Inside the left arm of a waitress-shaped robot runs the member that carries half the trays. Datum: the column's axis at shoulder height, x outward.

- It plugs into a horizontal socket with a 25.6 mm bore, floor at x 28 and mouth at x 95. A 10 mm fitted bolt crosses it front to back at x 56 and must alone set its depth.
- The elbow's axes cross at x 188, 235 mm below. The forearm runs forward from there, level, closing in by 8 degrees.
- Two vertical M6 screws in the hand, 215 and 270 mm from the elbow, hold the trays. They pass through a 21 mm aluminium plug, bonded into the member's end, which keeps them from crushing it.
- The arm's cover has an inner radius of 29.5 mm, narrowing to 22 mm at the wrist. Cables may share it.

Worst load is 165 N down, with a guest's hand at the tray's corner, giving 78 N m about the socket's axis. 300 a year.

The moment reaches the socket as twist and the upper arm as bending, and a round tube takes both. Steel S235, 25.4 × 2 mm, fits the socket and sees 78 N m / 798 mm³ = 98 MPa. At the wrist it leaves 9 mm beside it for cables.

It is bent over a mandrel in two places, both at 51 mm radius, so one tool serves. The second bend's plane stands 82 degrees from the first's: square, less the 8 degrees by which the forearm closes in.

The tube starts at x 29, 1 mm off the socket's floor. If it bottomed first, the bolt holes would not line up. The 10 mm cross hole is reamed; 78 N m over 23.4 mm puts 3.3 kN on each wall, or 167 MPa in bearing. Two 6.2 mm holes take the hand's screws, and the tube ends 12 mm past the second. It is zinc plated, with the reamed hole plugged.

CAD program (build123d, mm):

```python
"""Left arm tube. From its socket over the shoulder, down to the elbow and forward into the hand.

The origin is on the column's axis at the floor, z up and the front at -y; the brief's datum is at z 1140."""

from build123d import *

X = Vector(1, 0, 0)
Y = Vector(0, 1, 0)
ARM_X = 188
FOREARM_Z = 905
TOE_IN = 8
WRIST = 170
HAND_BOLTS = (45, 100)
COLUMN = 40
SOCKET_FLOOR = 8
SOCKET_Z = 1140
ARM_BOLT_X = 56
ARM_BOLT_D = 10
TUBE_FLOOR_GAP = 1  # the tube stops short of the socket's floor, so that the fitted bolt alone sets its depth
TUBE_D, TUBE_WALL, TUBE_BEND, TUBE_START, TUBE_END, PIN_HOLE = 25.4, 2, 51, COLUMN / 2 + SOCKET_FLOOR + TUBE_FLOOR_GAP, WRIST + 112, 6.2


def facing(at, way):
    """A place whose z axis points that way."""
    return Location(Plane(at, z_dir=way))


def arm_bolt(s, y=0):
    """A place on the bolt through the left (1) or right (-1) shoulder, z toward the back."""
    return facing((s * ARM_BOLT_X, y, SOCKET_Z), Y)


def forearm_place(s):
    return Location((s * ARM_X, 0, FOREARM_Z), (0, 0, -s * TOE_IN))


def hand_bolts(s):
    return [(forearm_place(s) * Pos(0, -WRIST - y, 0)).position for y in HAND_BOLTS]


s = 1

path = [(s * TUBE_START, 0, SOCKET_Z), (s * ARM_X, 0, SOCKET_Z), (s * ARM_X, 0, FOREARM_Z), (forearm_place(s) * Pos(0, -TUBE_END, 0)).position]
with BuildPart() as tube:
    with BuildLine():
        FilletPolyline(*path, radius=TUBE_BEND)
    with BuildSketch(Plane(path[0], z_dir=X)):
        Circle(TUBE_D / 2)
        Circle(TUBE_D / 2 - TUBE_WALL, mode=Mode.SUBTRACT)
    sweep()
    with Locations(arm_bolt(s)):
        Cylinder(ARM_BOLT_D / 2, 2 * TUBE_D, mode=Mode.SUBTRACT)
    with Locations(*hand_bolts(s)):
        Cylinder(PIN_HOLE / 2, 40, mode=Mode.SUBTRACT)

result = tube.part
```
